In a disinfectant sprayer's wand, a thin lance slides in and out of this part, which joins the plastic grip to the gland nut that seals the lance. 200 a year.

Datum: the floor of the grip's bore.
- Grip: M14 x 1 from 2 to 12 mm, then a smooth 14.3 mm mouth up to 30 mm.
- Gland nut at the far end: a smooth 14.3 mm mouth, 7 mm long, then M14 x 1. It presses a packing and a washer, 12.7 mm outside and 8.3 inside, onto this part's end.
- Both mouths are to seal with O-rings of 11.5 x 1.5 mm.
- The lance is 8 mm across. A stop ring on its inner end, 9.8 mm across and 8 mm long, must slide at least 120 mm and be caught at both ends.
- Chlorine or peroxide solution at 3 bar.
- Staff may push the nozzle sideways with 30 N, up to 400 mm from the datum.

Chlorine and peroxide call for stainless 316. Precision tube of 14 x 2 mm already has the right outside and bore, so it only needs facing, grooving and threading on a lathe.

The 10 mm bore guides the 9.8 mm stop ring. At 146 mm long, less the ring's 8, the sleeve gives 138 mm of travel. The grip's floor and the gland washer catch the ring.

Both ends carry M14 x 1. A plain 12.6 mm nose, 2 mm long, reaches past the grip's thread to its floor. Behind each thread an O-ring groove, 12 mm across and 2 mm wide, lies within the smooth mouth. The gap there is 1.15 mm, which squeezes the 1.5 mm ring by 23 %.

The weakest section is the groove in the grip, 12 mm outside and 10 inside, 16 mm from the datum. The sideways push gives 30 N × 384 mm = 11.5 N·m, or 131 MPa, below the 205 MPa proof stress of annealed 316.

CAD program (build123d, mm):

```python
"""Lance sleeve, upright along Z with the grip's end down. The datum, the floor of the grip's bore, is at Z = 12."""

from build123d import *

SLEEVE_Z = (14, 158)
SLEEVE_D = 14
SLEEVE_BORE = 10
O_RING_GROOVE = (12, 143.5, 145.5)
GRIP_GROOVE = (O_RING_GROOVE[0], 27, 29)
RUN_OUT = 2
SLEEVE_SEAT = SLEEVE_Z[0] - RUN_OUT  # the nose stops on the floor of the grip's bore
LANCE_SLEEVE = [(12.6, SLEEVE_SEAT), (12.6, SLEEVE_Z[0]), (SLEEVE_D, SLEEVE_Z[0] + 0.7), (SLEEVE_D, SLEEVE_Z[1] - 0.7), (12.6, SLEEVE_Z[1])]
CUT = Mode.SUBTRACT


def boss(places, d, height, mode=Mode.ADD):
    with Locations(*places):
        Cylinder(d / 2, height, align=(Align.CENTER, Align.CENTER, Align.MIN), mode=mode)


def disc(d, z0, z1, mode=Mode.ADD):
    boss([Pos(0, 0, z0)], d, z1 - z0, mode)


def turned(outline, mode=Mode.ADD):
    with BuildSketch(Plane.XZ) as half:
        Polygon((0, outline[0][1]), *[(d / 2, z) for d, z in outline], (0, outline[-1][1]), align=None)
    revolve(half.sketch, Axis.Z, mode=mode)


def hoop(radii, zs, arc=360, first=0, edge=0, mode=Mode.ADD):
    """A ring or part of one about Z, with its outer edges rounded by edge."""
    with BuildSketch(Plane.XZ.rotated((0, 0, first))) as section:
        with Locations((sum(radii) / 2, sum(zs) / 2)):
            Rectangle(radii[1] - radii[0], zs[1] - zs[0])
        if edge:
            fillet(section.vertices().group_by(Axis.X)[-1], edge)
    revolve(section.sketch, Axis.Z, arc, mode=mode)


def groove(d, z0, z1):
    hoop((d / 2, d / 2 + 2), (z0, z1), mode=CUT)


with BuildPart() as sleeve:
    turned(LANCE_SLEEVE)  # M14 x 1 at both ends
    groove(*O_RING_GROOVE)
    groove(*GRIP_GROOVE)
    disc(SLEEVE_BORE, SLEEVE_SEAT, SLEEVE_Z[1], CUT)

result = sleeve.part
```
